This part is the upper arm of a 5 kg welding robot. It joins the end fittings of the shoulder and elbow joints.

- The fittings' shoulders face each other 254 mm apart. Each has a spigot Ø70.84 × 35 mm that enters the part.
- Each spigot has a hole for a Ø5 × 10 mm dowel, 20 mm from its shoulder. Both holes lie on the same side.
- Screw heads round each fitting begin at Ø89.5; the part must stay inside them.
- A cable bundle of Ø4 mm passes through.
- Static bending is 110 N m at the shoulder end, falling to 65 N m at the other. Static twist is up to 35 N m. Peak drive torque can raise either to 207 N m.
- The tool is 555 mm beyond the elbow end, and up to 356 mm to the side of this part's axis. This part may add at most 0.4 mm to its sag.
- Indoor workshop, 5 to 40 °C; 1,000 a year.

Sag decides the section, not strength. A drawn 6061-T6 tube of Ø80 × 5 mm has a second moment of 832,000 mm⁴. With a mean moment of 88 N m it bends by 88,000 × 254 / (69,000 × 832,000) = 0.00039 rad. At 682 mm from its middle to the tool, that is 0.27 mm. The static twist turns it by 35,000 × 254 / (26,000 × 1,664,000) = 0.00021 rad, which at 356 mm to the side adds 0.07 mm. Together that is 0.34 mm, within the 0.4 mm allowed. Ø80 also stays clear of the screw heads.

Drawn bore is not true enough for a glued joint, so each end is bored to Ø71 for 36 mm. This leaves 0.08 mm round the spigot for epoxy and 1 mm beyond its end. A 0.5 mm chamfer leads the spigot in.

At 207 N m the bored section sees about 11 MPa, and roughly three times that at the edge of a dowel hole. The bond sees about 1.5 MPa. One Ø5 hole is reamed through the wall at each end, so the dowels set both fittings to the same angle. The outside is painted black.

The part in FreeCAD (millimetres):

```python
"""Upper tube."""

import FreeCAD as App
import Part
from FreeCAD import Vector

SIDE_STEP = 140.5  # base axis to upper arm, and back from there to the forearm
UPPER_ARM = 408
LARGE = dict(port_z=60, gap=9.5)
LARGE_PORT = SIDE_STEP - LARGE["port_z"] - LARGE["gap"]
UPPER_R = 40
LINK_WALL = 5
SPIGOT = 35
LINK_CUT, LINK_PIN_D, LINK_PIN_LEN, LINK_PIN_Z = 0.5, 5, 10, 20  # the tubes' seats are turned true, bonded and pinned
LINK_NECK = 2.5
UPPER_FLANGE_T = 3.5
UPPER_TUBE = UPPER_ARM - 2 * (LARGE_PORT + UPPER_FLANGE_T + LINK_NECK)


def half(points):
    """Half section of a turned shape."""
    corners = [Vector(r, 0, z) for r, z in points]
    return Part.Face(Part.makePolygon(corners + corners[:1]))


def link_pin(tube_r, z):
    """On the outside of a tube, where a dowel goes in along z."""
    return App.Placement(Vector(tube_r, 0, z), App.Rotation(Vector(0, 1, 0), -90))


UPPER_PINS = [link_pin(UPPER_R, z) for z in (LINK_PIN_Z, UPPER_TUBE - LINK_PIN_Z)]


def bored_end(tube_r, end, inward):
    bore, floor = tube_r - LINK_WALL, end + inward * (SPIGOT + 1)
    seat, chamfer = bore + LINK_CUT, 0.5
    return [(seat + chamfer, end), (seat, end + inward * chamfer), (seat, floor), (bore, floor)]


def upper_tube_outline():
    return [(UPPER_R, 0), (UPPER_R, UPPER_TUBE), *bored_end(UPPER_R, UPPER_TUBE, -1), *bored_end(UPPER_R, 0, 1)[::-1]]


outline = upper_tube_outline()
pins = UPPER_PINS

tube = half(outline).revolve(Vector(0, 0, 0), Vector(0, 0, 1), 360)
pin_length = LINK_PIN_LEN + LINK_WALL
for pin in pins:
    hole = Part.makeCylinder(LINK_PIN_D / 2, pin_length, Vector(0, 0, -pin_length / 2))
    tube = tube.cut(hole.transformed(pin.toMatrix()))

result = tube.removeSplitter()
Part.show(result)
```
